At the head of a lift mast a chain wheel idles on a fixed shaft, 24.96 mm in diameter. One side of the wheel is held by a shoulder. On the other side something has to stop it wandering toward the mast's wall; that is your part.

Measure along the shaft from the middle of the wheel's teeth. The wheel's hub ends at 24.4 mm and needs 0.4 mm of play. The hub is 45 mm outside and its bore is 28 mm. The shaft ends at 120.8 mm and the wall's inner face is at 121 mm. The part must not stand out past the shaft, or the wall can't be clamped on it. A guard's edge passes 20 mm from the shaft's axis.

The wheel turns at under 30 rpm and pushes sideways with 50 N at most. 200 a year.

The part only has to fill a length, from 24.8 to 120.8 mm, so a piece of tube 96 mm long does it. The load is too small to size anything; the fits do that.

The outside must be more than 28 mm, or the tube would slip into the hub's bore, and less than 40 mm for the guard. Standard tube of 30 × 2 mm suits. It touches the hub on a ring 1 mm wide, about 91 mm², which is ample for 50 N. It stays 5 mm clear of the guard.

Its 26 mm bore leaves 0.5 mm all round on the shaft, so it slides on without machining. S235 tube is sawn to length. A turned bush would need boring for no gain.

The model, in CadQuery:

```python
"""Idler spacer."""

import cadquery as cq

MAST_X = 125
MAST_T = 4
MAST_IN = MAST_X - MAST_T
LIFT_TOOTH, SPROCKET_L = 7.2, 28
IDLER_SPACER_D = 30
IDLER_SPACER_WALL = 2
IDLER_SHAFT_L = 2 * MAST_IN - 0.4
IDLER_PLAY = 0.4

bottom = SPROCKET_L - LIFT_TOOTH / 2 + IDLER_PLAY
top = IDLER_SHAFT_L / 2

spacer = (
    cq.Workplane("XY")
    .workplane(offset=bottom)
    .circle(IDLER_SPACER_D / 2)
    .circle(IDLER_SPACER_D / 2 - IDLER_SPACER_WALL)
    .extrude(top - bottom)
)

result = spacer
```
